An encoder cable leaves the side of a motor's cover through a boss, and this part closes the boss over it. It must also stop the cable being pulled out; the target is 60 N.

Height counts from the boss's flat seating face. Length counts from the line of its two screw holes, positive toward the rear. The holes are 7.4 either side of the middle and take 2.2 × 8 tapping screws. The boss is 19.4 wide from −4.2 to 3.8. Its middle, 10.6 wide, runs on to a round end at 12.4.

The cable is 7 across, and its axis lies in the seating face. It leaves forward at −4.2, and its jacket ends at 1.3. Behind that, eleven 0.8 wires turn down into the boss, which cradles the lower half of the jacket.

Stay below 6 in height. Dust and splashes reach it. 50,000 motors a year, one each.

Half the cable stands above the seating face, so the cap is a small tunnel with a half-round bed of radius 3.5. A rib in the bed bites 0.5 mm into the jacket; this grip is what resists the pull, and it has to be tested.

The tunnel is 4.6 mm high, which leaves 1.1 mm over the cable. Behind the jacket the bed opens into a chamber 7.6 mm wide, where the wires can turn. The end is round like the boss.

A wing on each side, 2.5 mm thick, takes a screw close beside the cable, so the clamping force falls within 1.5 mm of the rib. The screw heads sit in open pockets on 1.6 mm of plastic, which puts 6.4 mm of screw, point included, into the boss.

I mould it in glass-filled PBT, stiff enough to press evenly on its seat. Bare plastic faces would let splashes through, so a film of silicone seals the seat at assembly. The mould parts at the seating face, and everything draws straight off it without slides.

CAD program (FreeCAD, mm):

```python
"""Signal cap, drawn in the motor's frame.

x is height: the seating face lies at x = 34.4. z is length, positive toward the rear: the screw holes lie at z = 79.2. y = 0 is the middle.
"""

import FreeCAD as App
import Part
from FreeCAD import Vector
from math import cos, radians, sin, tan

DRAFT = 1
CLEARANCE = {2: 2.4, 2.5: 2.9, 3: 3.4}
TUNNEL_W = 10.6
EARS_W = 19.4
EAR_R = 1.6
CAP_SCREW_Y = 7.4
WING_T = 2.5
WING_R = 0.6
CAP_SEAT = 1.6
SIGNAL_EARS, SIGNAL_EAR_X, SIGNAL_END, SIGNAL_CAP_X, SIGNAL_CAP_R, SIGNAL_SCREW_AT = (75, 83), 34.4, 91.6, 39, 4, 79.2
SIGNAL_GRIP = 5.5
GRIP_RIB = 0.5
JACKET_D = 7


def slope(angle):
    return tan(radians(angle))


CAP_SCREWS = (CAP_SCREW_Y, -CAP_SCREW_Y)


def turned(points):
    """A solid of revolution about z from (r, z) corners."""
    corners = [Vector(-r, 0, z) for r, z in points]
    profile = Part.Face(Part.makePolygon(corners + corners[:1]))
    return profile.revolve(Vector(0, 0, 0), Vector(0, 0, 1), 360)


def cable_bed():
    """The signal cable's bed between boss and cap, with a rib all round that bites into the jacket."""
    r, start, end = JACKET_D / 2, SIGNAL_EARS[0] - 1, SIGNAL_EARS[0] + SIGNAL_GRIP + 1
    rib = [(r - GRIP_RIB * bite, (start + end) / 2 + z) for bite, z in ((0, -1), (1, -0.5), (1, 0.5), (0, 1))]
    return turned([(0, start), (r, start), *rib, (r, end), (0, end)])


def tunnel_section(width, foot, top, radius, z):
    """Half of a tunnel across its length, with draft toward its top."""
    a = radians(DRAFT)
    cx = top - radius
    cy = width / 2 - (cx - foot) * slope(DRAFT) - radius / cos(a)
    middle = radians(90 - DRAFT) / 2
    p1 = Vector(foot, 0, z)
    p2 = Vector(top, 0, z)
    p3 = Vector(top, cy, z)
    p4 = Vector(cx + radius * cos(middle), cy + radius * sin(middle), z)
    p5 = Vector(cx + radius * sin(a), cy + radius * cos(a), z)
    p6 = Vector(foot, width / 2, z)
    return Part.Face(Part.Wire([
        Part.LineSegment(p1, p2).toShape(),
        Part.LineSegment(p2, p3).toShape(),
        Part.Arc(p3, p4, p5).toShape(),
        Part.LineSegment(p5, p6).toShape(),
        Part.LineSegment(p6, p1).toShape(),
    ]))


def tunnel(width, foot, top, radius, start, end):
    """A tunnel along z that stands on the plane x = foot and is rounded off at end."""
    centre = end - width / 2
    half = tunnel_section(width, foot, top, radius, centre)
    body = half.extrude(Vector(0, 0, start - centre))
    mirrored = body.mirror(Vector(0, 0, 0), Vector(0, 1, 0))
    dome = half.revolve(Vector(0, 0, centre), Vector(1, 0, 0), 180)
    return body.multiFuse([mirrored, dome]).removeSplitter()


def wings_plan(ears, x, inset=0):
    """The outline of both ears and the tunnel's round end, all moved inward by inset."""
    start, end = ears
    w = EARS_W / 2
    neck = (TUNNEL_W - 1.6) / 2
    round_z = end + TUNNEL_W / 2 + 1 - neck
    # centre y, centre z, radius, first and last angle; the hollow arcs run backward
    arcs = [
        (w - EAR_R / 2, start + EAR_R / 2, EAR_R / 2, -90, 0),
        (w - EAR_R, end - EAR_R, EAR_R, 0, 90),
        (neck + EAR_R, end + EAR_R, EAR_R, 270, 180),
        (0, round_z, neck, 0, 180),
        (-neck - EAR_R, end + EAR_R, EAR_R, 0, -90),
        (-w + EAR_R, end - EAR_R, EAR_R, 90, 180),
        (-w + EAR_R / 2, start + EAR_R / 2, EAR_R / 2, 180, 270),
    ]
    points = []
    for y, z, r, first, last in arcs:
        r += inset if last < first else -inset
        points.append([Vector(x, y + r * cos(radians(a)), z + r * sin(radians(a)))
                       for a in (first, (first + last) / 2, last)])
    edges = []
    for k, arc in enumerate(points):
        edges.append(Part.Arc(*arc).toShape())
        edges.append(Part.LineSegment(arc[2], points[(k + 1) % len(points)][0]).toShape())
    return Part.Wire(edges)


def wings(ears, ear_x):
    """The plate that lies on both ears; it blends into the tunnel, and its upper edge is rounded."""
    upper = ear_x + WING_T
    plate = Part.makeLoft([wings_plan(ears, ear_x), wings_plan(ears, upper, WING_T * slope(DRAFT))], True, True)
    return plate.makeFillet(WING_R, [e for e in plate.Edges if e.CenterOfMass.x > upper - 0.001])


def signal_cap_room():
    """The upper half of the cable's bed, and the room in which its wires turn."""
    bed = cable_bed().translated(Vector(SIGNAL_EAR_X, 0, 0))
    return bed.fuse(tunnel(TUNNEL_W - 3, SIGNAL_EAR_X, SIGNAL_CAP_X - 1, SIGNAL_CAP_R - 1, SIGNAL_EARS[0] + SIGNAL_GRIP, SIGNAL_END - 1.5)).removeSplitter()


def slot(x, y, z, length, width):
    """A slot along y, length between its centres, cut upward from the plane x."""
    h, r = length / 2, width / 2
    p1, p2 = Vector(x, y - h, z - r), Vector(x, y + h, z - r)
    p3, p4 = Vector(x, y + h, z + r), Vector(x, y - h, z + r)
    outline = Part.Wire([
        Part.LineSegment(p1, p2).toShape(),
        Part.Arc(p2, Vector(x, y + h + r, z), p3).toShape(),
        Part.LineSegment(p3, p4).toShape(),
        Part.Arc(p4, Vector(x, y - h - r, z), p1).toShape(),
    ])
    return Part.Face(outline).extrude(Vector(WING_T, 0, 0))


foot = SIGNAL_EAR_X
top = SIGNAL_CAP_X
radius = SIGNAL_CAP_R
start = SIGNAL_EARS[0] + 0.5
end = SIGNAL_END
ears = SIGNAL_EARS
ear_x = SIGNAL_EAR_X
screw_at = SIGNAL_SCREW_AT
room = signal_cap_room()

part = tunnel(TUNNEL_W, foot, top, radius, start, end)
part = part.fuse(wings(ears, ear_x)).removeSplitter()
part = part.cut(room)
for y in CAP_SCREWS:
    part = part.cut(slot(ear_x + CAP_SEAT, y * (1 + 1.5 / CAP_SCREW_Y), screw_at, 3, 4.5))
for y in CAP_SCREWS:
    part = part.cut(Part.makeCylinder(CLEARANCE[2] / 2, WING_T, Vector(ear_x, y, screw_at), Vector(1, 0, 0)))

result = part.removeSplitter()
Part.show(result)
```
